The steel cover of an outdoor transformer is parted from its tank by a rubber gasket and painted bars, so one sure electrical path is needed between the two, equal to the 120 mm2 copper braid that earths the core frame to the cover. Cover and tank rim share one outer edge, and with the bar between them are 35 thick; an M12 bolt with 26 mm flanges under head and nut passes through them, 27 in from that edge, with the next bolts 103 to either side and the tank wall 48 further in, below the rim. The gasket is 10 thick when free and the bar 8, so the cover stands 2 higher until its bolts are tightened. The path must bear rain, go on after the cover is down, and is needed 200 times a year.

A clasp round the edge can use a bolt that is already there. It is a U of copper sheet, 60 wide and 2 thick, so 60 x 2 = 120 mm2 leads from the top of the cover to the underside of the rim.

The legs are 35 apart inside, the thickness of the stack, and the bolt presses both onto bare steel through 14 holes. The clasp slides on from outside once the other bolts have drawn the cover down onto the bar, and its own bolt goes in last; until then the stack is 35 + 2 = 37 thick, too much for the legs. Its back stays 6 clear of the plates' edge, so it cannot keep the holes from lining up, and the lower leg ends 18 short of the tank wall.

The blank is laser-cut with both holes and bent twice at an inside radius of 3, one and a half times the thickness, which soft copper takes without cracking. Tin plating keeps the contact faces sound and lessens corrosion between copper and steel in the rain.

The part in FreeCAD (millimetres):

```python
"""Bonding strap. A copper clasp round the edge of cover and rim, under one of their bolts.
The origin is on that bolt's axis, midway between the legs; +y points out past the plates' edge"""

import FreeCAD as App
import Part
from FreeCAD import Vector

CLEAR = {5: 5.5, 6: 6.6, 8: 9, 10: 11, 12: 14, 16: 18, 20: 22}
RIM_Z = 1665
RIM_T = 15
COVER_T = 12
STOP_H = 8
ROOF_Z = RIM_Z + STOP_H
COVER_Z = ROOF_Z + COVER_T
BOND_W = 60
BOND_T = 2
BOND_REACH = 35
BOND_R = 3
BOND_H = COVER_Z - RIM_Z + RIM_T + 2 * BOND_T


def rounded_block(reach, height, radius):
    """A block from the open side to y = reach, its two edges there rounded"""
    block = Part.makeBox(BOND_W, reach + BOND_W / 2, height,
                         Vector(-BOND_W / 2, -BOND_W / 2, -height / 2))
    edges = [e for e in block.Edges
             if abs(e.CenterOfMass.x) < 1e-6 and abs(e.CenterOfMass.y - reach) < 1e-6]
    return block.makeFillet(radius, edges)


outer = rounded_block(BOND_REACH, BOND_H, BOND_R + BOND_T)
inner = rounded_block(BOND_REACH - BOND_T, BOND_H - 2 * BOND_T, BOND_R)
hole = Part.makeCylinder(CLEAR[12] / 2, 2 * BOND_H, Vector(0, 0, -BOND_H))

result = outer.cut(inner).cut(hole)
Part.show(result)
```
